Between a motor's rear shield and its end cover, a 30.5 mm long section surrounds the encoder and carries an electronics box on its side. Datum: front face; z rearward, y toward the box.

- Front and rear neighbours: each enters 5 mm with a 47.44 mm spigot and a 1.5 mm O-ring.
- Front: two M3 × 20 screws at (15, -24) and (-15, 24) go 5 mm into the shield; a 2 mm dowel at (24, 15) stands out 5 mm.
- Rear: cover screws M3 at (±24, ±15).
- Box neck: seat at y 30.5, centre x 13, z 14; pilot 20.97 mm, 1.5 high; four M2.5 on a 22 mm square. A 15.86 mm tube goes 6.5 mm below the seat, its O-ring 3.2 to 5.2 mm down. Two leads pass through it.
- Encoder inside: 35 mm across.
- 105 °C, IP64. 20,000 a year.

Both neighbours seal on the same diameter, so one straight 47.5 mm bore runs right through and is finished in a single pass. A shallow cone at each end leads the O-rings in without cutting them.

The body is die-cast in A380, with a slide for the opening in the side. A raised pedestal fills one corner up to y 30.5. There the wall is at least 7.3 mm deep round the 16 mm hole, so the tube's O-ring, which ends 5.2 mm down, meets an unbroken bore all round. A 21 mm recess, 1.7 mm deep, centres the neck; its pilot is shorter, so the neck seats on the pedestal's face. Cores from both ends thin the pedestal.

For M3 × 20 screws to hold 5 mm in the shield, their heads must sit at z 15. Two long notches, open to the corners, let them down there. The dowel's hole is 2.2 mm, an easy fit, because the spigot does the centring.

The part in build123d (millimetres):

```python
"""Encoder housing."""

import functools
import math
from build123d import *

HOUSING_Z = 112
COVER_Z = 142.5
FRAME = 55
LEDGE = 19.2  # half the width of a flat
CHANNEL_R = 4
EDGE_R = 1.5
SEAM = 0.6  # bevel at each joint
DRAFT = 1
CORE_DRAFT, POCKET_DRAFT = 2, 3
STOCK = 0.4
LEAD_IN = 0.4
PITCH = {2: 0.4, 2.5: 0.45, 3: 0.5, 5: 0.8}
CLEAR = {2: 2.2, 2.5: 2.9, 3: 3.4}
DRILL_POINT = 140
SCREW_OUT, SCREW_ASIDE = 24, 15
HOUSING_SCREW_AT = [(SCREW_ASIDE, -SCREW_OUT), (-SCREW_ASIDE, SCREW_OUT)]
COVER_SCREW_AT = [(i * SCREW_OUT, k * SCREW_ASIDE) for i, k in ((1, 1), (-1, 1), (-1, -1), (1, -1))]
HOUSING_HEAD_Z = 127
NOTCH_R = 3
M3_TAP = 6.5
DOWEL_AT = (SCREW_OUT, SCREW_ASIDE)
DOWEL_DEPTH = 5
DOWEL_SLIP = 2.2
SEAT_D = 47.5
PEDESTAL_Y, PEDESTAL_FROM = 30.5, -2
PEDESTAL_PINS = [(16.4, 22.4, 5.2, 5), (*DOWEL_AT, 2, 4.5)], [(18.3, 22.5, 6.6, -7.5)]  # x, y, diameter and depth from each end
BOX_X, BOX_Z = 13, 126
NECK_HOLES = 22
NECK_TAP = 4.7
NECK_H = 6
PILOT_D = 21
PILOT_ROOM = 1.7
STEM_L = 12.5
TIP_D = 16
HOUSING_L = COVER_Z - HOUSING_Z


def square_pattern(side):
    return [(i * side / 2, k * side / 2) for i, k in ((1, 1), (-1, 1), (-1, -1), (1, -1))]


def slope(height, angle):
    return height * math.tan(math.radians(angle))


def drill_point(d, angle=DRILL_POINT):
    return slope(d / 2, 90 - angle / 2)


def core_depth(size, depth):
    """Depth of the core hole's full diameter under a blind thread."""
    return depth + 1.6 * PITCH[size]


def seat_plane(x, y, z):
    """A plane on the connector side, with its X rearward."""
    return Plane((x, y, z), x_dir=(0, 0, 1), z_dir=(0, 1, 0))


def half_section(points):
    """An outline of (radius, z) to revolve about Z."""
    with BuildSketch(Plane.XZ) as sketch:
        Polygon(*points, align=None)
    return sketch.sketch


def outline(corners, plane=Plane.XY):
    """A polygon of (x, y, corner radius), anticlockwise."""
    with BuildSketch(plane) as sketch:
        Polygon(*[corner[:2] for corner in corners], align=None)
        for x, y, radius in corners:
            if radius:
                fillet(sketch.vertices().sort_by_distance((x, y, 0))[0], radius)
    return sketch.sketch


def body_corners(ledge=LEDGE, inset=0.0):
    """The square with its four corner channels, three corners a quadrant."""
    half, ledge, edge = FRAME / 2 - inset, ledge - inset, EDGE_R - inset
    corners, quadrant = [], [(half, ledge, edge), (ledge, ledge, CHANNEL_R + inset), (ledge, half, edge)]
    for _ in range(4):
        corners += quadrant
        quadrant = [(-y, x, radius) for x, y, radius in quadrant]
    return corners


def head_notches(screws, z, depth):
    """Mouths of the notches that open screw heads into the corner channels."""
    radius, size = NOTCH_R + slope(depth, DRAFT), 14
    with BuildSketch(Plane.XY.offset(z)) as sketch:
        for x, y in screws:
            width, height = (size, size - 3) if abs(x) > abs(y) else (size - 3, size)
            with Locations((x + math.copysign(width / 2 - radius, x), y + math.copysign(height / 2 - radius, y))):
                RectangleRounded(width, height, radius)
    return sketch.sketch


def drafted(corners, height, angle, z=0.0):
    """An outline raised from z, with its sides leaning in."""
    with BuildPart() as prism:
        extrude(outline(corners, Plane.XY.offset(z)), height)
        draft(prism.faces().filter_by(Plane.XY, reverse=True), Plane.XY.offset(z), angle)
    return prism.part


def body_blank(corners, length):
    """A length of the body with a bevel and facing stock at both ends."""
    with BuildPart() as blank:
        add(drafted(corners, length, DRAFT))
        ends = blank.edges().group_by(Axis.Z)
        chamfer(ends[0] + ends[-1], SEAM)
        faces = blank.faces().sort_by(Axis.Z)
        extrude(faces[0], STOCK)
        extrude(faces[-1], STOCK)
    return blank.part


def core_pin(z, x, y, diameter, depth):
    with BuildPart() as pin:
        with BuildSketch(Plane.XY.offset(z)):
            with Locations((x, y)):
                Circle(diameter / 2)
        extrude(amount=depth, taper=POCKET_DRAFT)
        fillet(pin.edges().filter_by(GeomType.CIRCLE).sort_by(SortBy.RADIUS)[0], 0.6)
    return pin.part


def blind_hole(d, depth, angle=DRILL_POINT):
    """A drilled hole from z = 0 downward."""
    with BuildPart() as hole:
        revolve(half_section([(0, 0), (d / 2, 0), (d / 2, -depth), (0, -depth - drill_point(d, angle))]), Axis.Z)
    return hole.part


def tapped_hole(size, depth):
    """A blind thread with its core hole, from z = 0 downward."""
    with BuildPart() as hole:
        add(blind_hole(size - PITCH[size], core_depth(size, depth)))
        Cylinder(size / 2, depth, align=(Align.CENTER, Align.CENTER, Align.MAX))
    return hole.part


def housing_room():
    """The bore as it is cored from both ends."""
    bore = SEAT_D / 2 - 0.3
    with BuildPart() as room:
        revolve(half_section([(0, -STOCK), (bore, -STOCK), (bore - 0.5, HOUSING_L / 2), (bore, HOUSING_L + STOCK), (0, HOUSING_L + STOCK)]), Axis.Z)
    return room.part


@functools.cache
def cast_encoder_housing():
    half, top = FRAME / 2, PEDESTAL_Y + 2 * STOCK
    pedestal = [(half, top, EDGE_R), (PEDESTAL_FROM, top, EDGE_R), (PEDESTAL_FROM, half, 1)]
    with BuildPart() as casting:
        add(body_blank(pedestal + body_corners()[3:], HOUSING_L))
        depth = COVER_Z + STOCK - HOUSING_HEAD_Z
        extrude(head_notches(HOUSING_SCREW_AT, HOUSING_L + STOCK, depth), -depth, taper=DRAFT, mode=Mode.SUBTRACT)
        add(housing_room(), mode=Mode.SUBTRACT)
        with BuildSketch(seat_plane(BOX_X, top, BOX_Z - HOUSING_Z)):
            Circle(TIP_D / 2 - STOCK)
        extrude(amount=-23, taper=CORE_DRAFT, mode=Mode.SUBTRACT)
        with BuildSketch(seat_plane(BOX_X, top, BOX_Z - HOUSING_Z)):
            Circle(PILOT_D / 2 - STOCK)
        extrude(amount=-PILOT_ROOM - STOCK, taper=POCKET_DRAFT, mode=Mode.SUBTRACT)
        with Locations(seat_plane(BOX_X, top, BOX_Z - HOUSING_Z)):
            add(core_pin(0, -NECK_HOLES / 2, NECK_HOLES / 2, 1.9, -NECK_TAP), mode=Mode.SUBTRACT)
        for z, pins in zip((-STOCK, HOUSING_L + STOCK), PEDESTAL_PINS):
            add([core_pin(z, *pin) for pin in pins], mode=Mode.SUBTRACT)
    return casting.part


seat, tip = SEAT_D / 2, TIP_D / 2
pedestal = seat_plane(BOX_X, PEDESTAL_Y, BOX_Z - HOUSING_Z)
with BuildPart() as housing:
    add(cast_encoder_housing())
    revolve(half_section([(FRAME, 0), (seat + LEAD_IN, 0), (seat, 1), (seat, HOUSING_L - 1), (seat + LEAD_IN, HOUSING_L), (FRAME, HOUSING_L),
                          (FRAME, HOUSING_L + 1), (0, HOUSING_L + 1), (0, -1), (FRAME, -1)]), Axis.Z, mode=Mode.SUBTRACT)
    split(bisect_by=pedestal, keep=Keep.BOTTOM)
    with BuildSketch():
        with Locations(*HOUSING_SCREW_AT):
            Circle(CLEAR[3] / 2)
    extrude(amount=HOUSING_HEAD_Z - HOUSING_Z, mode=Mode.SUBTRACT)
    with Locations(*[(x, y, HOUSING_L) for x, y in COVER_SCREW_AT]):
        add(tapped_hole(3, M3_TAP), mode=Mode.SUBTRACT)
    with Locations(Pos(*DOWEL_AT, 0) * Rot(180, 0, 0)):
        add(blind_hole(DOWEL_SLIP, DOWEL_DEPTH + 1), mode=Mode.SUBTRACT)
    with Locations(pedestal):
        Hole(PILOT_D / 2, PILOT_ROOM)
        with Locations((0, 0, -PILOT_ROOM)):
            CounterSinkHole(tip, tip + LEAD_IN, STEM_L - NECK_H - PILOT_ROOM + 1, 60)
        with Locations(*square_pattern(NECK_HOLES)):
            add(tapped_hole(2.5, NECK_TAP), mode=Mode.SUBTRACT)

result = housing.part
```
